The flexible wall between fuel and outside air in a small carburettor must sense the engine's suction and move a valve. It is clamped between a gasket and a cover of 27 × 29.4 mm by four M2.5 screws 22 × 24 mm apart about its centre, and the gasket's opening is 22 mm across. A 1.2 mm joint takes it together with the 1 mm gasket. At its centre it carries a stiff plate 9.5 mm across, held by a 2 mm rivet. The centre has to travel 0.8 mm toward the fuel at about 0.5 kPa, and priming draws up to 20 kPa. Petrol and oil wet one side. 200,000 a year are required.

At 0.5 kPa there is no force to spare for stretching the sheet, so the travel has to come from slack. I form a shallow ring into it, from 5.4 to 10.4 mm radius and 0.7 mm high, bulging toward the fuel. Its arc is about 5.26 mm long over a 5 mm span; 0.8 mm of travel needs only 5.06 mm.

The ring starts outside the 4.75 mm radius of the plate and ends inside the 11 mm radius of the opening, so both clamped areas stay flat.

The material is nitrile-coated silk, 0.25 mm thick: the coating resists fuel and the weave carries the priming suction. It is hot-formed, then trimmed and pierced. With the gasket it makes 1.25 mm, which the joint squeezes by 0.05 mm. The screw holes are 2.9 mm, and the centre hole fits the 2 mm rivet closely.

CAD program (FreeCAD, mm):

```python
"""Metering diaphragm."""

import FreeCAD as App
import Part
from FreeCAD import Vector

FILM_T = 0.25
METER_SIZE, METER_SCREW_PITCH, METER_SCREW_HOLE = (27, 29.4), (22, 24), 2.9
CONVOLUTION = (5.4, 10.4, 0.7)
BUTTON_D = 2


def convolution(low, high):
    """The ring between two heights of the diaphragm's fold, which bulges toward the fuel."""
    inner, outer, height = CONVOLUTION
    middle = (inner + outer) / 2
    a, b = Vector(inner, 0, low), Vector(outer, 0, low)
    c, d = Vector(outer, 0, high), Vector(inner, 0, high)
    profile = Part.Wire([
        Part.Arc(a, Vector(middle, 0, low + height), b).toShape(),
        Part.LineSegment(b, c).toShape(),
        Part.Arc(c, Vector(middle, 0, high + height), d).toShape(),
        Part.LineSegment(d, a).toShape(),
    ])
    return Part.Face(profile).revolve(Vector(0, 0, 0), Vector(0, 0, 1), 360)


length, width = METER_SIZE
sheet = Part.makeBox(length, width, FILM_T, Vector(-length / 2, -width / 2, 0))
corners = [e for e in sheet.Edges if abs(e.tangentAt(e.FirstParameter).z) > 0.99]
sheet = sheet.makeFillet(0.8, corners)

pitch_x, pitch_y = METER_SCREW_PITCH
holes = [
    Part.makeCylinder(METER_SCREW_HOLE / 2, FILM_T, Vector(x, y, 0))
    for x in (-pitch_x / 2, pitch_x / 2)
    for y in (-pitch_y / 2, pitch_y / 2)
]
holes.append(Part.makeCylinder(BUTTON_D / 2, FILM_T))
for hole in holes:
    sheet = sheet.cut(hole)

# The flat film gives way to the fold between its two radii
inner, outer, _ = CONVOLUTION
gap = Part.makeCylinder(outer, FILM_T).cut(Part.makeCylinder(inner, FILM_T))

result = sheet.cut(gap).fuse(convolution(0, FILM_T)).removeSplitter()
Part.show(result)
```
